- Job: joins the back of a small loader's bucket to its lift arms. Two ribs straddle each arm, 6.6 mm apart.
- Datum: the bucket pin's axis, x rearward, z up, bucket floor level.
- Pin: 6 mm, passing through both ribs. On the outboard rib its flat keeper takes an M2 screw 7.5 mm ahead of the axis.
- Bucket back: 1.5 mm stainless 304 sheet. Its rear face is an arc of 29.5 mm radius about (-48, 15), then runs straight from (-23, 30) to its top edge at (-60, 93).
- Two 2.5 mm hoses cross the rib at (-14, 6.5) in a rubber grommet that needs an 8 mm hole in 3 mm sheet.
- Load: up to 320 N at the pin, in the rib's plane, when a corner tooth catches.
- Wet, gritty soil.
- 800 a year.

The rib has to spread a pin load into thin sheet, so its length along the sheet matters more than its thickness. I laser-cut it from 3 mm stainless 304, which suits the grommet and welds to the bucket without a change of metal.

Its front edge follows the arc and the straight back, and ends about 6 mm short of the top edge. That gives a long weld. The hose hole comes within 1.5 mm of this edge, where a bead would melt into it and lift the grommet's rim, so the weld stops for 10 mm beside the hole, between two small nicks that the laser cuts in the edge. Behind the straight part the rib is 8 mm deep at the bottom and tapers to 2.5 mm at the top, because the bending fades away from the pin.

Round the pin it has a 7.5 mm radius, which leaves 4.5 mm of metal. Bearing pressure is 320 / (6 x 3) = 18 MPa. The M2 thread gets seven turns in the plate. All ribs carry it, so one shape fits both sides of an arm. The pin bores are reamed in line after welding, because heat pulls the ribs out of line. Cut at 6 mm they would leave the reamer nothing to true up, so the laser cuts them at 5.5 mm, which leaves it 0.25 mm all round.

CAD program (FreeCAD, mm):

```python
"""Arm rib."""

import math
import FreeCAD as App
import Part
from FreeCAD import Vector

CHEEK_T = 3
KEEPER_REACH = 7.5
RIB_HOSES = (-14, 6.5)
RIB_HOSE_HOLE = 8
WELD_GAP, NICK_D = 10, 1.5  # the weld stops beside the hose hole, between two nicks in the front edge
BLADE_TOP, BLADE_CENTRE, BLADE_R, BLADE_T, BLADE_LIP = (-61.5, 92), (-48, 15), 28, 1.5, -70


def wrap(*wheels):
    """A face drawn tight, anticlockwise, round (x, z, r) circles; an r of 0 is a corner."""
    turns = []
    for (x, z, r), (start, sweep) in zip(wheels, contact_arcs(wheels)):
        turns.append([Vector(x + r * math.cos(start + sweep * k), 0, z + r * math.sin(start + sweep * k)) for k in (0, 0.5, 1)])
    edges = []
    for wheel, (first, middle, last), following in zip(wheels, turns, turns[1:] + turns[:1]):
        if wheel[2]:
            edges.append(Part.Arc(first, middle, last).toShape())
        edges.append(Part.LineSegment(last, following[0]).toShape())
    return Part.Face(Part.Wire(edges))


def contact_arcs(wheels):
    """For each wheel, the angle at which a tight belt meets it and the angle that it wraps."""
    leave = [math.atan2(b[1] - a[1], b[0] - a[0]) - math.acos((a[2] - b[2]) / math.dist(a[:2], b[:2])) for a, b in zip(wheels, [*wheels[1:], wheels[0]])]
    return [(leave[k - 1], (leave[k] - leave[k - 1]) % math.tau) for k in range(len(wheels))]


def polar(centre, r, degrees):
    return (centre[0] + r * math.cos(math.radians(degrees)), centre[1] + r * math.sin(math.radians(degrees)))


def pad(face, t):
    """Extrudes a face in x, z to a thickness t, centred on y = 0."""
    return face.translated(Vector(0, t / 2, 0)).extrude(Vector(0, -t, 0))


def drill(shape, points, d, a, b):
    for x, z in points:
        shape = shape.cut(Part.makeCylinder(d / 2, b - a, Vector(x, a, z), Vector(0, 1, 0)))
    return shape


def heading(a, b):
    return math.degrees(math.atan2(b[1] - a[1], b[0] - a[0]))


KEEPER_WAY = 180

# the way that the blade's straight back faces
BLADE_WAY = heading(BLADE_CENTRE, BLADE_TOP) - math.degrees(math.acos(BLADE_R / math.dist(BLADE_CENTRE, BLADE_TOP)))


def blade_front(t):
    """All that lies ahead of the blade's face, or t behind it."""
    top, lip = polar(BLADE_TOP, t, BLADE_WAY), polar(BLADE_CENTRE, BLADE_R + t, BLADE_LIP)
    return wrap((*BLADE_CENTRE, BLADE_R + t), (*polar(top, 20, BLADE_WAY + 90), 0), (-110, 60, 0), (*polar(lip, 30, BLADE_LIP - 90), 0))


def blade_rib(t, *wheels):
    return pad(wrap(*wheels), t).cut(pad(blade_front(BLADE_T), 2 * t))


rib = blade_rib(CHEEK_T, (0, 0, 7.5), (-18, 38, 0), (-55, 89, 0), (-62, 85, 0), (-40, 0, 0), (-33, -10, 0))
rib = drill(rib, [(0, 0)], 5.5, -2, 2)  # reamed to 6 in line, after welding
rib = drill(rib, [polar((0, 0), KEEPER_REACH, KEEPER_WAY)], 2, -2, 2)
rib = drill(rib, [RIB_HOSES], RIB_HOSE_HOLE, -2, 2)
edge_r, way = BLADE_R + BLADE_T, heading(BLADE_CENTRE, RIB_HOSES)
rib = drill(rib, [polar(BLADE_CENTRE, edge_r, way + s * math.degrees(WELD_GAP / 2 / edge_r)) for s in (-1, 1)], NICK_D, -2, 2)

result = rib.removeSplitter()
Part.show(result)
```
